This plate parts two neighbouring cells of an electrolyzer stack and passes the current from one to the next. Datum: its centre.

- Underneath: hydrogen at 30 bar (proof 43) and a flow field pressing up with 1.6 MPa. Above: water and oxygen at 3 bar, and a screen with slots 2.8 mm wide that backs the plate.
- The frames on both sides are 684 mm square with 20 mm corner radius, and seal on it with O-rings.
- Passages: water, six slots a side, 95 × 14 mm, at y ±294 and 101 pitch; hydrogen, slots 60 × 6 mm at x ±289, y ±117.
- 20 mm bolt sleeves pass at ±321.75 in a square ring, twelve a side at 58.5 pitch. 20 mm guide pins pass at (−234, −321.75) and (117, 321.75).
- 2,450 A, up to 80 °C, for years.
- 1,450 a year.

One face sees oxygen at high potential, so the plate is grade 2 titanium, platinized to keep the contacts from building up oxide.

Since the screen backs it, the plate only has to bridge 2.8 mm slots. At proof, 0.8 mm of sheet bends to 5.9 × 2.8² / (2 × 0.8²) = 36 MPa, far below yield. It can therefore stay flat and plain, with the flow passages left to the layers on either side.

A flat shape with 62 holes, made 1,450 times a year, suits a blanking die in a 500-tonne press. Burrs would cut the O-rings, so the plate is electropolished before it is coated.

The sleeve holes are 21 mm and the pin holes 20.3 mm. The pins locate the plate, and the sleeves pass with room for the holes' scatter. The manifold slots need no ties across them, since the plate is solid between them.

The part in build123d (millimetres):

```python
"""Bipolar plate."""

from build123d import *

BOLTS_A_SIDE, BOLT_PITCH = 12, 58.5
BOLT_RING = (BOLTS_A_SIDE - 1) * BOLT_PITCH / 2
SLEEVE_HOLE = 21
TAB_W, TAB_REACH, TAB_R, TAB_ROOT_R = 560, 455, 25, 10
CELL_W = 684
CELL_R = 20
SHEET_T = 0.8
PIN_HOLE = 20.3
WATER_MANIFOLD, WATER_SLOT_W = 294, 14
WATER_SLOTS, WATER_SLOT_L, WATER_SLOT_PITCH = 6, 95, 101
GAS_MANIFOLD, GAS_SLOT_W, GAS_SLOT_L = 289, 6, 60
TIE_W = 7  # ties cross a frame's manifolds where their wall parts hydrogen from water
PORT_PITCH, GAS_PORT_Y = 2 * BOLT_PITCH, 2 * BOLT_PITCH


def row(count, pitch, about=(0,)):
    """Evenly spaced places about each of the given middles."""
    return [middle + (i - (count - 1) / 2) * pitch for middle in about for i in range(count)]


BOLT_ROW = row(BOLTS_A_SIDE, BOLT_PITCH)
BOLTS = [(x, y) for y in BOLT_ROW for x in BOLT_ROW if BOLT_RING in (abs(x), abs(y))]
PINS = [(-4 * BOLT_PITCH, -BOLT_RING), (2 * BOLT_PITCH, BOLT_RING)]  # the layers go on one way only
WATER_PORT_X, WATER_SLOT_X = row(WATER_SLOTS, PORT_PITCH), row(WATER_SLOTS, WATER_SLOT_PITCH)
GAS_SLOT_Y = (-GAS_PORT_Y, GAS_PORT_Y)
PORTS = [(x, side * WATER_MANIFOLD, (0, side, 0)) for side in (-1, 1) for x in WATER_PORT_X] + [
    (side * GAS_MANIFOLD, y, (side, 0, 0)) for side in (1, -1) for y in GAS_SLOT_Y]
RISERS = [(x, y) for x, y, _ in PORTS]


def slots(length, middles, ties):
    """Middle and length of each opening that the ties leave of a row of manifolds."""
    ends = sorted(row(2, length, middles) + row(2, TIE_W, ties))
    return [((start + end) / 2, end - start) for start, end in zip(ends[::2], ends[1::2])]


def cut_water_manifolds(ties=()):
    """The water slots, in the sketch that is being drawn."""
    for x, length in slots(WATER_SLOT_L, WATER_SLOT_X, ties):
        with Locations((x, -WATER_MANIFOLD), (x, WATER_MANIFOLD)):
            SlotOverall(length, WATER_SLOT_W, mode=Mode.SUBTRACT)


def cut_gas_manifolds(ties=()):
    """The hydrogen slots, in the sketch that is being drawn."""
    for y, length in slots(GAS_SLOT_L, GAS_SLOT_Y, ties):
        with Locations((-GAS_MANIFOLD, y), (GAS_MANIFOLD, y)):
            SlotOverall(length, GAS_SLOT_W, rotation=90, mode=Mode.SUBTRACT)


def layer_sketch(width, radius, risers=0, manifolds=False, tab=False, water_ties=(), gas_ties=()):
    """Outline of a clamped layer, with its holes for the tie bolts and guide pins."""
    with BuildSketch() as layer:
        RectangleRounded(width, width, radius)
        if tab:
            Rectangle(TAB_W, TAB_REACH, align=(Align.CENTER, Align.MAX))
            fillet(layer.vertices().sort_by_distance((0, 0, 0))[:2], TAB_ROOT_R)
            fillet(layer.vertices().group_by(Axis.Y)[0], TAB_R)
        with Locations(*BOLTS):
            Circle(SLEEVE_HOLE / 2, mode=Mode.SUBTRACT)
        with Locations(*PINS):
            Circle(PIN_HOLE / 2, mode=Mode.SUBTRACT)
        if risers:
            with Locations(*RISERS):
                Circle(risers / 2, mode=Mode.SUBTRACT)
        if manifolds:
            cut_water_manifolds(water_ties)
            cut_gas_manifolds(gas_ties)
    return layer.sketch


sketch = layer_sketch(CELL_W, CELL_R, manifolds=True)
thickness = SHEET_T

with BuildPart() as part:
    extrude(sketch, amount=thickness)

result = part.part
```
